The wiring box on a food-plant motor is closed by a pressed lid. We need the seal between them.

- Box rim: flat, 88 mm square outside with 5 mm corner radii, on walls 3 mm thick.
- Screws: four M5, on a 78 mm square about the same centre, pass through the joint into blind holes. Round each one the rim widens inward, to 4.5 mm from the screw's axis.
- Lid: its underside is flat from a 68 mm square outward to an 85 mm square, then curves down into a skirt. Tightened, the flat stands 2 mm above the rim.
- Water must not pass from outside, nor from the screw holes into the box: IP56.
- It is hosed daily with acid and caustic, in air of up to 40 °C.
- The lid comes off whenever the supply is wired.
- Yearly need: 3,000.

The rim is flat, so a flat ring cut from sheet seals the joint, and a steel-rule die is tool enough for 3,000 a year. FKM is chosen for the acid; its life in the plants' caustic is still to be tested.

The sheet is 2.5 mm thick. In the 2 mm gap it is squeezed by 0.5 / 2.5 = 20 %, and more under the lid's bent edge.

The outside follows the rim. The opening is 70 mm square, much smaller than the 82 mm between the walls. An 82 mm square opening would cut into the screw holes, whereas this one leaves 5 mm of rubber between each hole and the opening's corner.

The four 5.5 mm holes place the gasket on its screws. Round each hole, 4.5 − 2.75 = 1.75 mm of rubber lies on the rim's inner side, and stops water that creeps down a screw.

CAD program (build123d, mm):

```python
"""Lid gasket."""

from build123d import *

BOX_W = 88
BOX_SCREWS = 78
BOX_CORNER = (BOX_W - BOX_SCREWS) / 2
GASKET_T = 2.5
GASKET_W = 88
GASKET_HOLE = 70
LID_HOLE = 5.5

with BuildPart() as gasket:
    with BuildSketch():
        RectangleRounded(GASKET_W, GASKET_W, BOX_CORNER)
        RectangleRounded(GASKET_HOLE, GASKET_HOLE, BOX_CORNER, mode=Mode.SUBTRACT)
        with GridLocations(BOX_SCREWS, BOX_SCREWS, 2, 2):
            Circle(LID_HOLE / 2, mode=Mode.SUBTRACT)
    extrude(amount=GASKET_T)

result = gasket.part
```
